Two doors sit side by side in a cabinet's thin side skin, with only a 20 mm strip of 1.5 mm sheet between them. This part stands upright behind the middle of that strip, stiffens it and takes the pull of both door catches.

Measure inward from the skin's inner face and up from the top of the floor plate:
- Skin: ends 506 mm up.
- Floor plate: its edge is 28.5 mm in. A base rail lies under it with its outer face also at 28.5.
- Sill strip: joins skin and base rail, top face at -35.
- Top rail: underside at 555.5, from 28.5 to 68.5 in.
- Catches: one from each side, 6 mm thick, centred 236 up. Each has a toe lying against the skin, 4 mm deep, whose end reaches to 0.5 mm short of the part's mid-plane. Behind the toe, from 4 to 21 mm in, the catch ends in a flat face 3 mm from the mid-plane, which is welded to this part.

Each catch may be pulled outward with 100 N. The neighbours are all steel. 240 a year.

A flat plate on edge is stiff in the one direction that the catches pull, and still hides behind a 20 mm strip. I cut it by laser from 6 mm S235, with no bends; it is welded in and powder-coated with the cabinet.

Its outer edge follows the skin from the sill to the skin's top, then slopes in to the top rail, which lies 28.5 mm further inward. Above the floor the plate is 58.5 mm deep, so 30 mm of it lands on the floor plate and under the top rail for welding. Below the floor a 28.5 mm wide foot passes the base rail and stands on the sill.

A notch 4.5 mm deep and 7 mm high at 236 mm lets in both toes. There the plate is weakest: 200 N between floor and rail gives 27,000 N mm, and 27,000 / (6 × 54² / 6) = 9 MPa. The toes' ends stay 1 mm apart in the notch.

The part in CadQuery (millimetres):

```python
"""Mullion. Stands on edge behind the strip between two lower doors, from the base frame to the top rail, and carries both keepers (the door catches).
x runs outward from the cabinet's middle and z up from the ground: the skin's inner face is at x = 728.5, and the top of the floor plate at z = 146."""

import cadquery as cq

SKIN = 1.5
TUBE = 40
LOW_HALF = 730
BOTTOM = 103
STEP = 652
COUNTER = 755
FLOOR_T = 3
COUNTER_T = 12
FLOOR = BOTTOM + TUBE + FLOOR_T
DECK = COUNTER - COUNTER_T
TOP_RAIL = DECK - SKIN - TUBE / 2
FRAME_X = 680
RIB_T = 3
LUG_T = 6
SILL_Z = BOTTOM + 5
KEEPER_TOE = (9.5, 4)
LOWER_DOOR_Z = (122, 642)

skin, rail, top, foot = LOW_HALF - SKIN, FRAME_X + TUBE / 2, TOP_RAIL - TUBE / 2, SILL_Z + RIB_T

post = (
    cq.Workplane("XZ")
    .polyline([(rail, foot), (skin, foot), (skin, STEP), (rail, top), (rail - 30, top), (rail - 30, FLOOR), (rail, FLOOR)])
    .close()
    .extrude(LUG_T / 2, both=True)
    .edges("|Y")
    .edges("<X")
    .fillet(2)
)
notch = (
    cq.Workplane("XY")
    .box(2 * KEEPER_TOE[1] + 1, 2 * LUG_T, LUG_T + 1)
    .translate((skin, 0, sum(LOWER_DOOR_Z) / 2))
)

result = post.cut(notch)
```
